We need the outer wall and top of the left crawler frame, 60 a year. A separate inner wall closes the frame.

Datum is the first roller's axis, x toward the idler, z up. Eight rollers sit at 230 mm pitch on z = 0, each held by an M16 bolt through the wall. They need 234 mm between the walls. The worst roller puts 23 kN on this wall.

The idler is 340 mm across and 104 mm wide over its rim. Its axle lies at x = 2,003, z = 114, slides 85 mm back and 60 mm out, and the wheel rises through the top. The chain passes at z = -56 below and z = 284 above.

A grease valve at x = 1,052, z = 123 must be reached from outside, behind a cover on two M8 bolts 220 mm apart. A data plate needs two 4 mm rivets 136 mm apart. Mud and stones are normal.

Wall and top are one L of 8 mm S355, laser-cut and bent once with a 12 mm inner radius. A full U this deep would need brake tooling that reaches past its first leg, so the inner wall is welded under the top instead.

The section is 250 mm wide, which leaves the 234 mm for the rollers, and 233 mm high, well inside the chain. At the worst roller the bolt presses the wall with 23,000 / (16 × 8) = 180 MPa, which S355 takes.

The top is open from x = 1,740 onward, 124 mm wide. That gives the idler's rim 10 mm on each side, and clears the wheel when it is pushed fully back. Toward the idler the lower edge rises.

A 170 × 56 mm slot reaches the grease valve. Its cover bolts go into threads in the wall itself. Three drop-shaped openings sit beside the idler.

CAD program (build123d, mm):

```python
"""Near side channel: the left frame's outer wall, at -Y, and its top.

The first roller's axis, datum of the brief, lies here at x = 450, z = 146; y counts from the middle between the walls.
"""

import math
from build123d import *

NEAR, FAR = -1, 1
SIDES = (NEAR, FAR)
CHANNEL_X, CHANNEL_TOP_END = (325, 2519), 2460
CHANNEL_Z = (112, 345)
CHANNEL_HALF, CHANNEL_T, CHANNEL_R = 125, 8, 12
CHANNEL_IN, CEILING = CHANNEL_HALF - CHANNEL_T, CHANNEL_Z[1] - CHANNEL_T
IDLER_SLOT = (2190, 62)  # where it begins, half width
ROLLER_XS, ROLLER_Z = [450 + 230 * k for k in range(8)], 146
ACCESS_AT = (1558, 272)
ACCESS_HOLE = (170, 56)
ACCESS_BOLT = 110
DATA_AT = (675, 280)
DATA_RIVET = 68
FRAME_DROPS = [((2211, 311), (2160, 273), 17), ((2280, 253), (2231, 213), 15), ((2360, 208), (2325, 181), 12)]  # openings beside the idler: tip, centre and radius of the head


def outline(points):
    """A face through corners (x, y) or (x, y, radius)."""
    runs = []
    for before, corner, after in zip(points[-1:] + points[:-1], points, points[1:] + points[:1]):
        at, radius = Vector(corner[:2]), corner[2] if len(corner) > 2 else 0
        back, ahead = (Vector(before[:2]) - at).normalized(), (Vector(after[:2]) - at).normalized()
        half = math.radians(back.get_angle(ahead)) / 2
        reach, crest = radius / math.tan(half), radius / math.sin(half) - radius
        runs.append((at + back * reach, at + (back + ahead).normalized() * crest, at + ahead * reach) if radius else (at,))
    edges = []
    for run, following in zip(runs, runs[1:] + runs[:1]):
        if len(run) == 3:
            edges.append(Edge.make_three_point_arc(*run))
        edges.append(Edge.make_line(run[-1], following[0]))
    return Face(Wire(edges))


def beside(path, gap, closed=False):
    """The corners of a path moved to its right by gap, each with the way it turns: 1 left, -1 right, 0 at an end."""
    spots, moved = [Vector(p[:2]) for p in path], []
    for k, at in enumerate(spots):
        into = (at - spots[k - 1]).normalized() if k or closed else None
        out = (spots[(k + 1) % len(spots)] - at).normalized() if k + 1 < len(spots) or closed else into
        into = out if into is None else into
        mitre = Vector(into.Y + out.Y, -into.X - out.X) / (1 + into.dot(out))
        turn = into.cross(out).Z
        moved.append((at.X + mitre.X * gap, at.Y + mitre.Y * gap, (turn > 1e-9) - (turn < -1e-9)))
    return moved


def folded(path, thickness, radius):
    """Section of a bent sheet that lies to the right of path; a corner's third number is an inner radius of its own."""
    left, right = [], []
    for p, (x, y, turn) in zip(path, beside(path, thickness)):
        inner = (p[2] if len(p) > 2 else radius) * abs(turn)
        left.append((p[0], p[1], inner + thickness * (turn < 0)))
        right.append((x, y, inner + thickness * (turn > 0)))
    return outline(left + right[::-1])


def span(xs, ys, radius=0):
    """A rectangle between two x and two y."""
    return outline([(xs[0], ys[0], radius), (xs[1], ys[0], radius), (xs[1], ys[1], radius), (xs[0], ys[1], radius)])


def holes(diameter, points):
    """Round holes in the open sketch."""
    with Locations(*points):
        Circle(diameter / 2, mode=Mode.SUBTRACT)


def side_plane(y):
    """The plane at y whose sketch coordinates are x and z; it faces the near side."""
    return Plane.XZ.offset(-y)


def drop(at, tip, head, radius, grow):
    """One drop-shaped opening, grown all round."""
    a, b = Vector(at) + Vector(tip), Vector(at) + Vector(head)
    small, large, way = 1.5 + grow, radius + grow, (b - a).normalized()
    spread = math.degrees(math.acos((small - large) / (b - a).length))
    left, right = way.rotate(Axis.Z, spread), way.rotate(Axis.Z, -spread)
    return Face(Wire([Edge.make_three_point_arc(a + left * small, a - way * small, a + right * small), Edge.make_line(a + right * small, b + right * large),
                      Edge.make_three_point_arc(b + right * large, b + way * large, b + left * large), Edge.make_line(b + left * large, a + left * small)]))


def handed(near_part, side):
    """The near piece, or its mirror image for the far side."""
    if side == NEAR:
        return near_part
    with BuildPart() as part:
        add(near_part)
        mirror(about=Plane.XZ, mode=Mode.REPLACE)
    return part.part


def wall_outline(top):
    """A wall of the side frame, with the holes of the rollers."""
    (front, rear), bottom, shoulder = CHANNEL_X, CHANNEL_Z[0], CEILING - CHANNEL_R - 3
    with BuildSketch() as wall:
        add(outline([(front, bottom), (2400, bottom, 150), (rear, 168), (rear, shoulder - 10), (CHANNEL_TOP_END + 20, shoulder), (CHANNEL_TOP_END, shoulder), (CHANNEL_TOP_END, top), (front, top)]))
        holes(17, [(x, ROLLER_Z) for x in ROLLER_XS])
    return wall.sketch


side = NEAR

half, (bottom, top), (front, rear) = CHANNEL_HALF, CHANNEL_Z, CHANNEL_X
with BuildPart() as part:
    with BuildSketch(Plane.YZ.offset(front)):
        add(folded([(-half, bottom), (-half, top), (half, top)], CHANNEL_T, CHANNEL_R))
    extrude(amount=rear - front)
    with BuildSketch(Plane.XZ):
        add(wall_outline(top))
    extrude(amount=half, both=True, mode=Mode.INTERSECT)
    with BuildSketch(Plane.XY.offset(CEILING)):
        add(span((IDLER_SLOT[0], rear + 50), (-IDLER_SLOT[1], IDLER_SLOT[1]), 20))
    extrude(amount=CHANNEL_T, mode=Mode.SUBTRACT)
    with BuildSketch(side_plane(-CHANNEL_IN)):
        with Locations(ACCESS_AT):
            SlotOverall(*ACCESS_HOLE)
        with Locations(*[(ACCESS_AT[0] + s * ACCESS_BOLT, ACCESS_AT[1]) for s in SIDES]):
            Circle(4)
        add([drop((0, 0), *opening, 0) for opening in FRAME_DROPS])
        if side == NEAR:
            with Locations(*[(DATA_AT[0] + s * DATA_RIVET, DATA_AT[1]) for s in SIDES]):
                Circle(2.1)
    extrude(amount=CHANNEL_T, mode=Mode.SUBTRACT)

result = handed(part.part, side)
```
